- Lower side panel of a therapy cart, on the side where the patient sits; no hand may reach the moving rope and weight behind it.
- Measured from the cart's front (y) and floor (z), in mm: posts end at y = 45 and begin again at y = 655; the bottom rail's top is z = 117.
- A gearbox plate lies just outside the panel's plane, above z = 463. A lobe of it hangs down to z = 429 between y = 165 and 220, widening to 145 and 255 at z = 463.
- A 66 mm idler crosses the panel's plane: axis at z = 425, with its screw from y = 605 to 623. Its 20 mm spacer runs back to a bracket at y = 645 to 655, underside z = 403. Between spacer and bracket lies a 2 mm rope keeper, y = 643 to 645, which reaches down to z = 411.6.
- M6 blocks have threads 15 mm from the posts; 9 mm thickness suits them.
- It must come off with all of these in place. Ten a year.

Once the counterweight's rope and its lowest idler are off the outside, the panel has to pull straight out past fixed parts, so every one of them needs an opening that runs up to the top edge. The art is to keep those openings small.

At the rear I cut a stepped notch instead of one big rectangle: deep to z = 389 at the idler, to 412 under the slim spacer and to 400 under the bracket. Each step leaves 3 mm below its neighbour. The gearbox's lobe gets a matching cut-out, also with 3 mm round it.

That stops a hand, but not a finger: over the spacer, between idler and rope keeper, 20 x 28 mm stays open, and a finger in it reaches the moving rope. So a cover of 1.5 mm aluminium sheet goes over the whole rear notch from outside. It is a piece of its own, which I ask of the designer of the cart's sheet parts: inside it runs from y = 600 to 658 and from z = 386 to 461, and is 36 mm deep, which leaves 3 mm or more round idler and bracket. Its top fits under the gearbox plate, and its rear wall stands on the post.

The cover's only opening is a 6 mm slot for the rope. The slot runs through its bottom and the flange there, open toward the panel, so that the cover comes off first, past the rope. Three M5 screws hold it, in tee nuts for which the panel has the holes. Without this cover the cart mustn't run.

Otherwise it fills the bay with 0.5 mm at each side, 609 x 345 mm, and takes four M6 screws at heights 170 and 330. It has no vents on the patient's side.

Routing suits such an outline: the steps and the lobe are only more path for the same cutter in 9 mm faced plywood, which is then varnished.

The part in CadQuery (millimetres):

```python
"""Right panel, drawn flat: X is the distance from the cart's front (y), Y the height over the floor (z), and the face at Z = 9 is the outer one."""

import cadquery as cq

CLEAR = {3: 3.4, 4: 4.5, 5: 5.5, 6: 6.6, 8: 9, 10: 11}
HIP_PLATE_FOOT = 463
HIP_LOBE = [(145, HIP_PLATE_FOOT), (165, 429), (220, 429), (255, HIP_PLATE_FOOT)]  # the gearbox plate's lobe, as (y, z)
ROPE_X = 28.5
IDLER_D = 66
TOP_IDLER_Z = 425
WEIGHT_Y = 616.5
GUIDE_L = 250
BRACKET_T = 10
BRACKET_R = 12
CART_D = 700
P = 45
BASE_Z = 72
POST_Z = BASE_Z + P
PANEL_T, PANEL_GAP, PANEL_SCREW = 9, 0.5, 15
RIGHT_SCREWS_Z = (170, 330)
SHEET_T = 4  # the cart's floor plate, which carries the weight's guide rods
BRACKET_Z = POST_Z + SHEET_T + GUIDE_L
SIDE_SCREWS_Y = (P + PANEL_SCREW, CART_D - P - PANEL_SCREW)
NOTCH_COVER_SCREWS = [(590, 400), (590, 445), (640, 376)]  # M5 tee nuts, pressed in from behind, hold the sheet cover over the rear notch


def box_between(x0, y0, x1, y1):
    return cq.Workplane("XY").box(x1 - x0, y1 - y0, PANEL_T, centered=False).translate((x0, y0, 0))


BRACKET_FOOT = BRACKET_Z + BRACKET_T + BRACKET_R  # the bracket's underside at the panel lies BRACKET_T above this

y0, y1, z0, z1 = P + PANEL_GAP, CART_D - P - PANEL_GAP, POST_Z + PANEL_GAP, HIP_PLATE_FOOT - PANEL_GAP
steps = ((-14, 10, IDLER_D / 2), (0, 50, 10), (ROPE_X - 3, 50, TOP_IDLER_Z - BRACKET_FOOT - BRACKET_T))  # close round idler, spacer and bracket, against hands; over the spacer the sheet cover keeps fingers out

# the panel comes off past the hip plate's lobe
lobe = (
    cq.Workplane("XY")
    .polyline([*HIP_LOBE, (HIP_LOBE[-1][0], z1 + 20), (HIP_LOBE[0][0], z1 + 20)])
    .close()
    .offset2D(3, "intersection")
    .extrude(PANEL_T)
    .edges("|Z")
    .fillet(8 + 3)
)

result = (
    box_between(y0, z0, y1, z1)
    .faces(">Z")
    .workplane(origin=(0, 0, 0))
    .pushPoints([(y, z) for y in SIDE_SCREWS_Y for z in RIGHT_SCREWS_Z])
    .hole(CLEAR[6])
    .pushPoints(NOTCH_COVER_SCREWS)
    .hole(6.5)
    .cut(lobe)
)
for near, far, below in steps:
    notch = box_between(WEIGHT_Y + near, TOP_IDLER_Z - below - 3, WEIGHT_Y + far, z1 + 10)
    result = result.cut(notch.edges("|Z").fillet(3))
```
